Design the guide for one of the two rods behind a robot's sliding bumper. The rods are 330 mm apart and fixed to one stiff bar, 660 mm long, which may be touched at its very end.

Datum: the inner face of the mounting plate, on the rod's axis; outward is positive.

- Plate: 6 mm thick, with a 30.3 mm hole and three M5 threads on a 43 mm circle, one straight above. It reaches 41 mm above and below the axis.
- Rod: 15.8 mm, sliding 25 mm. Two bushes 16 × 18 × 15 mm are supplied to lead it.
- At rest, a bar behind the rod stops against the guide at -23 mm.
- At full stroke, the rod's 22 mm shoulder stops against it at +136 mm. A spring of 28 mm outside diameter bears there too.
- Worst load at the stop: 1.1 kN along the rod and a couple of 90 N m.
- Outdoors, with rain and road salt.
- 400 a year.

A touch at the bar's end tries to skew the rods, so the distance between the bushes decides whether the bumper slides or jams. A push F at 330 mm gives each rod a couple of 165 mm × F. At friction 0.1, bushes less than 66 mm apart would lock. I put them at the two ends of a 159 mm guide, 143 mm apart, where each rod's drag is 0.23 F against its 0.5 F share of the push.

The guide is turned from 6061 bar and anodised. Its 30 mm body passes the plate, and a 58 mm flange, 8 mm thick, takes the three countersunk screws. Between the bush seats the bore is 17 mm, clear of the rod. The seats are 15.5 mm deep, so each bush is sunk 0.5 mm and the stops strike the aluminium.

At the plate the body sees 629 N × 128 mm / 2,377 mm³ = 34 MPa.

The part in CadQuery (millimetres):

```python
"""Bumper guide. Two bushes, far apart, lead a rod through its stroke.
The origin is in the flange's inner face, 8 mm inward of the plate's inner face; z points outward, and y up."""

import cadquery as cq

WHEELBASE = 530
AXLE_X = WHEELBASE / 2
PLATE_T, PLATE_HALF = 6, 110  # the frame's plates: thickness, and half the length of those at the sides
CLEAR = {2: 2.4, 3: 3.4, 4: 4.5, 5: 5.5, 6: 6.6, 8: 9, 10: 11}
ROD_D = 16
BUMPER_PLATE_X = AXLE_X + PLATE_HALF - PLATE_T
GUIDE_D, GUIDE_FLANGE, GUIDE_FLANGE_T, GUIDE_CIRCLE, GUIDE_END = 30, 58, 8, 43, 505
GUIDE_COLLAR = 15
BUSH_D = 18
BUSH_SEAT = 15.5
GUIDE_X = BUMPER_PLATE_X - GUIDE_FLANGE_T


back, front, seat, way = -GUIDE_COLLAR, GUIDE_END - GUIDE_X, BUSH_D / 2, ROD_D / 2 + 0.5
guide = (
    cq.Workplane("XZ")
    .polyline([
        (seat, back), (13, back), (13, 0), (GUIDE_FLANGE / 2, 0), (GUIDE_FLANGE / 2, GUIDE_FLANGE_T), (GUIDE_D / 2, GUIDE_FLANGE_T),
        (GUIDE_D / 2, front), (seat, front), (seat, front - BUSH_SEAT), (way, front - BUSH_SEAT), (way, back + BUSH_SEAT), (seat, back + BUSH_SEAT)])
    .close()
    .revolve(360, (0, 0), (0, 1))
)
guide = guide.edges(cq.selectors.RadiusNthSelector(-1)).chamfer(0.5)  # the flange's rim
guide = guide.faces("<Z or >Z").edges(cq.selectors.RadiusNthSelector(0)).chamfer(0.3)  # the bushes' lead-in
guide = guide.faces("<Z or >Z").edges().filter(lambda e: e.radius() > seat + 1).chamfer(0.5)  # the ends, outside
guide = (
    guide.copyWorkplane(cq.Workplane("YX"))
    .polarArray(GUIDE_CIRCLE / 2, 0, 360, 3)
    .cskHole(CLEAR[5], 2 * 5.6, 90, depth=GUIDE_FLANGE_T)
)

result = guide
```
